- Keeps dust and splashes out of a motor's open connector during transport and storage. It is pulled off by hand when the machine is wired.
- The connector ends in an M23 x 1 male thread, 23 mm over its crests and 20 mm long. Measure from the shoulder at the thread's root.
- Contacts inside do not stand out past the thread's end.
- A second connector's body begins 17.5 mm sideways from this one's axis. Above there is free room.
- The cap must stay on when the motor is handled, and must not need turning.
- Two per motor, 20,000 a year.

A cap that pushes over a thread and grips it has to stretch, so it is moulded in TPE.

- The last 6 mm of the thread is gripped fully. There the bore is about 22.3 mm, 0.7 mm under the crests, which stretches the cap by 3%. Nearer its mouth the bore is wider than the thread, so the cap starts easily and comes off with a short pull.
- It is 23 mm long with a 1.5 mm end wall, which leaves 1.5 mm of room beyond the thread.
- A 3 mm rim of 28 mm diameter with 36 small ribs gives fingers a hold. With its ribs it reaches 14.5 mm from the axis, 3 mm short of the neighbour.
- A tab 14 mm wide rises to 16 mm above the axis, on the free side, for pulling.
- The outside widens slightly toward the rim, where the mould parts.

The model, in CadQuery:

```python
"""Connector cap."""

import cadquery as cq

LEAD = 0.5  # lead-in chamfers
THREAD_D, THREAD_L = 23, 20  # M23 x 1
CAP_D, CAP_L, RIM_D, RIM_T, RIM_RIBS = 26.2, 23, 28, 3, 36
CAP_TAB = (14, 16, 3)  # the grip on top of the rim: width, height over the axis, corner radius


def revolved(points):
    """Half a section through the z axis, from (r, z) points, turned about that axis."""
    return cq.Workplane("XZ").polyline(points).close().revolve(360, (0, 0, 0), (0, 1, 0))


CAP_GRIP, CAP_TIGHT = 6, 0.7  # the band that stretches over the thread's crests: length, and undersize across


def cap_room():
    r, tight, floor = THREAD_D / 2, (THREAD_D - CAP_TIGHT) / 2, CAP_L - 1.5
    room = revolved([(0, 0), (r + 0.4, 0), (r + 0.2, LEAD), (r + 0.1, THREAD_L - CAP_GRIP - 2), (tight, THREAD_L - CAP_GRIP),
                     (tight - 0.1, floor), (0, floor)])
    return room.faces(">Z").edges().fillet(0.6)


def cap_outside():
    height = CAP_L - RIM_T
    width, length, radius = CAP_TAB
    body = revolved([(0, 0), (CAP_D / 2, 0), (CAP_D / 2 + 0.3, height), (0, height)])
    rim = (
        cq.Workplane("XY", origin=(0, 0, height))
        .circle(RIM_D / 2)
        .extrude(RIM_T)
    )
    ribs = (
        cq.Workplane("XY", origin=(0, 0, height))
        .polarArray(RIM_D / 2 - 0.2, 0, 360, RIM_RIBS)
        .circle(0.7)
        .extrude(RIM_T)
    )
    tab = (
        cq.Workplane("XY", origin=(0, length / 2, height))
        .rect(width, length)
        .extrude(RIM_T)
        .edges("|Z")
        .fillet(radius)
    )
    return body.union(rim.union(ribs).union(tab))


result = cap_outside().cut(cap_room())
```
